A timber and stone grapple has its hydraulic cylinder inside a box-shaped body that is open below. This part closes the opening.

- The body's two side plates are 15 mm thick and 300 mm apart inside. Their lower edges are level and straight for 459 mm, and can be drilled and tapped from below.
- Logs lie across both side plates, and the jaws press them up against the part with as much as 32 kN.
- Stones strike it between the side plates.
- Logs slide along its underside and must not catch on anything.
- It comes off whenever the cylinder or its valve needs attention, often after months in mud.

A log lies across both side plates, so its force goes through this part straight into their edges and hardly bends it. The thickness is there for stones and wear: 10 mm of S355, laser-cut to 342 × 420 mm with rounded corners. It reaches 6 mm past the side plates on both sides.

Welding it on would be stronger but would shut the cylinder in. Six M8 countersunk screws go up into the middle of the 15 mm edges, in two rows 315 mm apart with 170 mm between screws. The 10 mm plate is thick enough to take the whole head, so the underside stays smooth and logs slide past. Countersunk heads centre themselves and allow no offset, so the edges are tapped once the body is welded.

The part in FreeCAD (millimetres):

```python
"""Belly plate, drawn upside down: z = 0 lies against the side plates' edges, and the countersunk face at z = 10 is the underside."""

import FreeCAD as App
import Part
from FreeCAD import Vector

BODY_X = 150
BODY_T = 15
BODY_BELLY_HALF = 235
BELLY_T = 10
BELLY_SCREW_YS = (-170, 0, 170)
DOWN = Vector(0, 0, -1)
SIDES = (-1, 1)  # near, far; or rear, front


def countersunk(x, y, top, depth):
    """For an M8 screw to ISO 10642."""
    d, sink = 9, 18
    at = Vector(x, y, top)
    hole = Part.makeCylinder(d / 2, depth, at, DOWN)
    return hole.fuse(Part.makeCone(sink / 2, 0, sink / 2, at, DOWN))


BELLY_SCREWS = [(s * (BODY_X + BODY_T / 2), y) for s in SIDES for y in BELLY_SCREW_YS]
BELLY_HOLES = [countersunk(x, y, BELLY_T, BELLY_T) for x, y in BELLY_SCREWS]

length = 2 * (BODY_X + BODY_T + 6)
width = 2 * (BODY_BELLY_HALF - 25)
piece = Part.makeBox(length, width, BELLY_T, Vector(-length / 2, -width / 2, 0))
corners = [e for e in piece.Edges if e.BoundBox.ZLength > BELLY_T / 2]
piece = piece.makeFillet(10, corners)
for hole in BELLY_HOLES:
    piece = piece.cut(hole)

result = piece.removeSplitter()
Part.show(result)
```
